- Carries counterweight plates on both sides of a glass lifter. Two rods per machine share them; 300 rods a year.
- Datum: the machine's middle plane.
- Each side has eight steel plates, 20 mm thick, with 31 mm holes. The innermost face stands 80 mm from the middle, which leaves room for cables.
- One rod passes through an 80 mm wide mast tube. The other passes through two 8 mm plates whose outer faces are 96 mm apart. Both are welded in, in holes made to suit, up to 45 mm.
- A side's plates weigh 98 kg; the more heavily loaded rod takes 600 N of that per side.
- The plates must be clamped tight against rattling, and come off for transport.

One rod right through the machine balances the two sides, so the welds carry little bending. It is turned from 40 mm bright bar in S355, which welds without preheating.

The middle 160 mm keeps the full 40 mm. Its shoulders, 80 mm from the middle, set the inner plate's position. Outside them the rod is 30 mm, a loose fit in the 31 mm holes.

The stack's centre lies 80 mm beyond the shoulder: 600 × 80 / 2,650 = 18 MPa. That leaves ample room for jolts.

The stack ends 240 mm out and the rod at 234 mm, so a washer under an M12 bolt presses on the plates and not on the rod's end. Rolled 20 mm plate may be 0.6 mm thin, and eight of them 4.8 mm: with a rod only 2 mm shorter than the stack, the washer would stop on the rod, 2.8 mm short of the plates, and they would rattle. With 6 mm, the thinnest stack still stands 1.2 mm proud of the rod. At full thickness, an M12 × 30 bolt through a 6 mm washer has 18 mm of thread in the rod. Each end is tapped 26 mm deep, and 1 mm lead-ins help to thread on heavy plates.

The model, in FreeCAD:

```python
"""Weight rod, drawn upright: z runs along it, across the machine, from the middle plane."""

import FreeCAD as App
import Part
from FreeCAD import Vector

PITCH = {3: 0.5, 4: 0.7, 5: 0.8, 6: 1, 8: 1.25, 10: 1.5, 12: 1.75, 16: 2, 20: 2.5, 9.73: 0.907, 13.16: 1.337}
WEIGHT_T, WEIGHT_COUNT, WEIGHT_X = 20, 8, 80  # the plates' thickness, their number on each side, and the innermost face from the middle
WEIGHT_ROD_D = 30
WEIGHT_BAR_D = 40
SIDES = (1, -1)


def drill(shape, start, way, d, depth):
    return shape.cut(Part.makeCylinder(d / 2, depth, start, way))


def tap(shape, start, way, d, depth):
    """A blind tapped hole, drilled three pitches deeper."""
    shape = drill(shape, start, way, d, depth)
    return drill(shape, start, way, round(d - PITCH[d], 1), depth + 3 * PITCH[d])


steps = [(WEIGHT_BAR_D, WEIGHT_X), (WEIGHT_ROD_D, WEIGHT_X + WEIGHT_COUNT * WEIGHT_T - 6)]  # ends inside the stack, also when its plates are each 0.6 thin
thread = 12

rounds = []
for d, z in steps:
    cylinder = Part.makeCylinder(d / 2, 2 * z, Vector(0, 0, -z))
    rims = [e for e in cylinder.Edges if isinstance(e.Curve, Part.Circle)]
    rounds.append(cylinder.makeChamfer(1, rims))
half = steps[-1][1]
part = rounds[0].fuse(rounds[1]).removeSplitter()
for s in SIDES:
    part = tap(part, Vector(0, 0, s * half), Vector(0, 0, -s), thread, 2 * thread + 2)

result = part
Part.show(result)
```
